- Spans between two upright masts above a moving bridge, and holds the fixed ends of four hose bundles.
- Datum: inner face of the mast at the undriven end.
- Masts: 31.75 mm square steel tube, painted together with this part; inner faces 3,281 mm apart.
- Hose clamps hang underneath, centred at 1,212, 1,532, 1,692 and 1,852 mm. Each has two M6 screws 120 mm apart along the span.
- Load: about 50 N from each clamp, 200 N in all. Sag up to 25 mm does no harm.
- A plasma lead lies along the top.
- Forty a year.

Hoses hang freely from this span, so strength matters more than sag. I use S235 square tube of the masts' own size, 31.75 mm with 3.2 mm walls, sawn to 3,281 mm and welded between them. The faces then lie flush.

Taken as a simple beam with all 200 N in the middle, which leaves some reserve for the lead on top, plus its own 9 kg, the moment is 164 + 36 = 200 N m. With W = 2,900 mm³ that is 69 MPa, and about 80 at a screw hole. Sag on the same basis is 19 mm. The welded ends reduce it.

Eight holes in the lower wall are tapped M6 for the clamps. The thread is short, but each screw carries only about 25 N. Both ends are closed by the masts, so a 4.2 mm hole underneath vents the tube during welding.

The model, in CadQuery:

```python
"""Top bar."""

import cadquery as cq

EIGHTH = 3.175  # the wall of the small tubes
CORNER = 1.5  # a tube's outside corner radius, in walls
MASTS = (-8, 3305)
MAST = 31.75
HOSE_CLAMPS = {1: 1860, 2: 1700, 3: 1540, 4: 1220}
CLAMP_EARS = (-60, 60)


def holes(points, d, depth):
    """Holes sunk at the points of the bar's underside."""
    return (
        cq.Workplane("XY", origin=(0, 0, -MAST / 2))
        .pushPoints(points)
        .circle(d / 2)
        .extrude(depth)
    )


def tube(w, h, wall, length):
    bore = (
        cq.Workplane("ZX")
        .rect(w - 2 * wall, h - 2 * wall)
        .extrude(length)
        .edges("|Y")
        .fillet((CORNER - 1) * wall)
    )
    return (
        cq.Workplane("ZX")
        .rect(w, h)
        .extrude(length)
        .edges("|Y")
        .fillet(CORNER * wall)
        .cut(bore)
    )


def make_top_bar():
    bar = tube(MAST, MAST, EIGHTH, MASTS[1] - MASTS[0] - MAST)
    bar = bar.cut(holes([(0, 100)], 4.2, EIGHTH))  # vent
    clamps = [(0, y + ear - MASTS[0] - MAST / 2) for y in HOSE_CLAMPS.values() for ear in CLAMP_EARS]
    return bar.cut(holes(clamps, 6, EIGHTH))


result = make_top_bar()
```
